Behind the plunger of a power chuck sits a draw nut that must turn freely yet pull the plunger back with 28.4 kN. This ring holds the nut in and carries that pull.

All distances run back from the plunger's rear face.

- The plunger's skirt round the ring: 140 bore, 15 deep. The spindle's cone comes as near as 16.
- Plunger threads: six M8 on a 122 circle, at 45°, 90° and 135° from the jaws' line and the same opposite.
- Nut: flange 104 across and 6 thick against the plunger, then a 95 neck.
- Two jaw hooks, opposite each other, 34 wide, dip 10 past the plunger's face, from radius 52 outward.
- A 4.5 ball must be sprung inward onto the nut's neck, 10 back.

Production: 600 a year.

The nut's flange rubs on this ring under load, so it is 42CrMo4, turned, slotted and drilled, then hardened and ground.

It is 14.5 thick and 139.9 across, inside the skirt. A pocket 6.2 deep gives the flange 0.2 of play, and 8.3 of shoulder stands behind it round a 95.2 bore.

Two slots 38 wide clear the hooks. Outside radius 52 they go 10.5 deep, 0.5 past the hooks' ends, and leave a 4 mm floor. Inside that radius the shoulder stays whole, so the flange bears all round.

Each of the six M8 screws carries 4.7 kN. Counterbores 8.5 deep sink their 8 mm heads below the rear face.

A radial 5 mm hole, placed between two screws, guides ball and spring. Its outer end is tapped M6 for a set screw, which the skirt keeps from backing out.

CAD program (CadQuery, mm):

```python
"""Retaining ring.

Z is the spindle axis and X the jaws' line. The plunger's rear face is z = -69, and back is towards -Z.
"""

import math
import cadquery as cq

EDGE = 0.5  # small chamfers
LEAD = 1  # lead-in chamfers
HOOK_END = -79
RING_D, RING_Z, RING_T, RING_PLAY = 140, -69, 14.5, 0.1
RING_SLOT_W, RING_SLOT_Z, RING_SLOT_R = 38, HOOK_END - 0.5, 5.5
RING_CIRCLE, RING_ANGLES = 122, (45, 90, 135, 225, 270, 315)
RING_HOLE = 9
RING_CBORE = 14
RING_SEAT = 8.5
NUT_D = 95
FLANGE_D, FLANGE_T, NUT_PLAY = 104, 6, 0.2
DETENT_ANGLE, DETENT_Z, DETENT_HOLE, DETENT_SCREW, DETENT_TAP = 60, -79, 5, (6, 6), 9


def circle(d, angles):
    """Places (x, y) on a circle of holes."""
    return [(d / 2 * math.cos(math.radians(a)), d / 2 * math.sin(math.radians(a))) for a in angles]


def rear(z):
    """The plane at z, seen from the spindle."""
    return cq.Plane(origin=(0, 0, z), xDir=(1, 0, 0), normal=(0, 0, -1))


rim, bore, seat = (RING_D - RING_PLAY) / 2, (NUT_D + NUT_PLAY) / 2, FLANGE_D / 2 + NUT_PLAY
back, shoulder = RING_Z - RING_T, RING_Z - FLANGE_T - NUT_PLAY

[(detent_x, detent_y)] = circle(2 * rim, [DETENT_ANGLE])
detent = cq.Plane(origin=(detent_x, detent_y, DETENT_Z), xDir=(0, 0, -1),
                  normal=(detent_x, detent_y, 0))  # its z points outward

ring = (
    cq.Workplane("XZ")
    .polyline([(seat, RING_Z), (seat, shoulder), (bore + EDGE, shoulder), (bore, shoulder - EDGE), (bore, back),
               (rim - EDGE, back), (rim, back + EDGE), (rim, RING_Z - LEAD), (rim - LEAD, RING_Z)])
    .close()
    .revolve(360, (0, 0, 0), (0, 1, 0))
)

# the hooks' ends dip into it, and deeper outside the nut's shoulder
slot = cq.Workplane("XY", origin=(0, 0, shoulder)).box(RING_D, RING_SLOT_W, RING_T, centered=(True, True, False))
pockets = (
    cq.Workplane("XY", origin=(0, 0, RING_SLOT_Z))
    .pushPoints(circle(FLANGE_D + rim, (0, 180)))
    .box(rim, RING_SLOT_W, RING_T, centered=(True, True, False))
    .edges("|Z")
    .fillet(RING_SLOT_R)
)
ring = ring.cut(slot).cut(pockets)

ring = (
    ring.copyWorkplane(cq.Workplane(rear(back)))
    .pushPoints(circle(RING_CIRCLE, RING_ANGLES))
    .cboreHole(RING_HOLE, RING_CBORE, RING_SEAT)
)
ring = (
    ring.copyWorkplane(cq.Workplane(detent))
    .pushPoints([(0, 0)])
    .cboreHole(DETENT_HOLE, DETENT_SCREW[0], DETENT_TAP, depth=rim)
)

result = ring
```
